In a powder nozzle for laser cladding, this replaceable cone lets the beam through its middle and forms the inner wall of the ring gap that aims powder at a point about 18 mm below the tip. Heights count up from the tip: the outer wall is 11.8 mm wide at 0 and opens at 18° a side to 25 mm, the gap at the tip must be 0.4 mm and narrow steadily towards it, and the cone seats upwards against a 24.4 mm shim at 35.5 mm, which bears on a loose brass ring with a 20 mm bore, from 36 to 39.5 mm; the water-cooled copper body above has a 20 mm pilot bore from 39.5 to 45 mm, sealed with 1.5 mm cord, and an M18 x 1 thread from 45 to 49.5 mm, where the room ends. The beam is up to 8.2 mm wide at the tip and 13 mm at 49.5 mm; with the outer wall off, a socket spanner must reach the cone from below through a 30 mm opening, and 150 a year go into new heads.

The tip sits in reflected laser heat, so the cone is copper and passes it up to the cooled body.

Outside, it is 11 mm wide at the tip and opens at 16° a side, against 18° on the outer wall. The gap therefore narrows from 0.9 mm at 13.6 mm height to 0.4 mm at the outlet. The shim's thickness trims it.

The beam bore steps from 9 to 11 mm at 5 mm height and to 14 mm at 20 mm. Each step clears the beam, and the thin tip keeps a 1 mm wall.

A 19 mm hexagon sits above an 18.8 mm stem, so the socket slides over the stem to reach it. Above the 23.4 mm collar come a 19.97 mm pilot with an O-ring groove and the M18 thread.

Pilot, seat and bores are turned first. The tip is then turned with the pilot held in bored jaws, which keeps the gap even all round.

CAD program (CadQuery, mm):

```python
"""Inner cone."""

import math
import cadquery as cq

SMALL_EDGE = 0.3
PILOT_PLAY = 0.03
GROOVE_W = 2
GROOVE_DEPTH = 1.2
POINT_ANGLE = 140  # of the drills
BODY_FLOOR = 49.5
CHAMBER_TOP = 39.5
SKIRT_H = 3.5
SHIM_T = 0.5
STEM_D, STEM_AF, STEM_HEX, STEM_COLLAR = 18.8, 19, (26, 32), 23.4  # the inner cone screws in from the tip's side, by a socket spanner
STEM_PILOT = 20
STEM_PILOT_TOP = 43
STEM_THREAD = 18
STEM_GROOVE_Z = 40.2
OUTLET_D = 11
INNER_ANGLE = 16
BEAM_BORES = ((9, 0), (11, 5), (14, 20))  # diameter and the height where it starts
SKIRT_Z = CHAMBER_TOP - SKIRT_H


def cone_height(d0, d1, angle):
    return (d1 - d0) / 2 / math.tan(math.radians(angle))


def point_length(d):
    return d / 2 / math.tan(math.radians(POINT_ANGLE / 2))


def turn(profile):
    """Revolves (diameter, z) points about z."""
    return cq.Workplane("XZ").polyline([(d / 2, z) for d, z in profile]).close().revolve(360, (0, 0, 0), (0, 1, 0))


def groove(d, z0, z1):
    """A groove or thread relief in a turned piece's outside, down to d."""
    return turn([(d, z0), (d + 8, z0), (d + 8, z1), (d, z1)])


_stem_pilot, _stem_corners, STEM_SEAT = STEM_PILOT - PILOT_PLAY, STEM_AF + 2.5, SKIRT_Z - SHIM_T
INNER_CONE_TIP = [(OUTLET_D, 0), (STEM_D, cone_height(OUTLET_D, STEM_D, INNER_ANGLE)), (STEM_D, STEM_HEX[0]), (_stem_corners, STEM_HEX[0] + 1), (_stem_corners, STEM_HEX[1]),
                  (STEM_COLLAR, STEM_HEX[1] + 1.5)]
INNER_CONE_HEAD = [(STEM_COLLAR, STEM_SEAT), (_stem_pilot, STEM_SEAT), (_stem_pilot, STEM_PILOT_TOP - SMALL_EDGE), (_stem_pilot - 2 * SMALL_EDGE, STEM_PILOT_TOP), (STEM_THREAD, STEM_PILOT_TOP),
                   (STEM_THREAD, BODY_FLOOR - 0.6), (STEM_THREAD - 1.2, BODY_FLOOR)]
STEM_GROOVE = (STEM_PILOT - 2 * GROOVE_DEPTH, STEM_GROOVE_Z, STEM_GROOVE_Z + GROOVE_W)

cone = turn([(0, 0), *INNER_CONE_TIP, *INNER_CONE_HEAD, (0, BODY_FLOOR)])
cone = cone.cut(groove(*STEM_GROOVE))
hex_radius = STEM_AF / 2 / math.cos(math.radians(30))
hex_corners = [(hex_radius * math.cos(math.radians(a)), hex_radius * math.sin(math.radians(a))) for a in range(30, 390, 60)]
around_hex = (
    cq.Workplane("XY", origin=(0, 0, STEM_HEX[0]))
    .polyline(hex_corners)
    .close()
    .moveTo(0, 0)
    .circle(STEM_COLLAR)
    .extrude(STEM_HEX[1] - STEM_HEX[0])
)
cone = cone.cut(around_hex)
for d, z in BEAM_BORES:
    point = z - point_length(d) if z else 0
    cone = cone.cut(turn([(0, point), (d, z), (d, BODY_FLOOR), (0, BODY_FLOOR)]))

result = cone
```
